A robot tool's bracket bolts to the arm's flange, and something has to centre one on the other. That is this part's only job.

Take the bracket's wrist face as Z = 0, with Z toward the robot. The bracket has a bore of 31.5 mm, 5 mm deep, on the axis. The robot flange has a 31.5 mm H7 recess on the same axis; use no more than 5 mm of its depth.

The part stays in the bracket for good. The robot side must slide on and off by hand each time the tool is hired out. Four M6 bolts clamp the faces and carry the tool, but until they are tight the part may feel 300 N sideways. Coolant splashes it. We need 300 a year.

One side must never come loose and the other must always slide, so the outside has two diameters that change at Z = 0. Below it is 31.58 mm, a 0.08 mm press in the bracket. Above it is 31.47 mm, which leaves 0.03 mm to slide.

It is turned from 6061-T6 and anodised. Both diameters are cut in one chucking, so they share an axis; any error between them would shift the whole tool.

It fills the bracket's 5 mm and stands 4 mm proud. A sideways 300 N then gives 300 / (31.5 × 3.6) = 2.6 MPa on the robot's recess, which is harmless. The 25 mm bore leaves a wall a little over 3 mm. Chamfers of 0.4 mm on the outer edges lead it into both bores.

The part in CadQuery (millimetres):

```python
"""Centring ring."""

import cadquery as cq

ISO_PILOT = 31.5
SLIP = 0.03  # off a shaft that slides into its hole
EDGE = 0.4
RING_BORE, RING_IN, RING_OUT, RING_PRESS = 25, 5, 4, 0.08

tight, loose = ISO_PILOT + RING_PRESS, ISO_PILOT - SLIP
ring = (
    cq.Workplane("XY")
    .circle(tight / 2)
    .extrude(-RING_IN)
    .faces(">Z")
    .workplane()
    .circle(loose / 2)
    .extrude(RING_OUT)
    .faces("<Z or >Z")
    .edges()
    .chamfer(EDGE)
    .faces(">Z")
    .workplane()
    .hole(RING_BORE)
)

result = ring
```
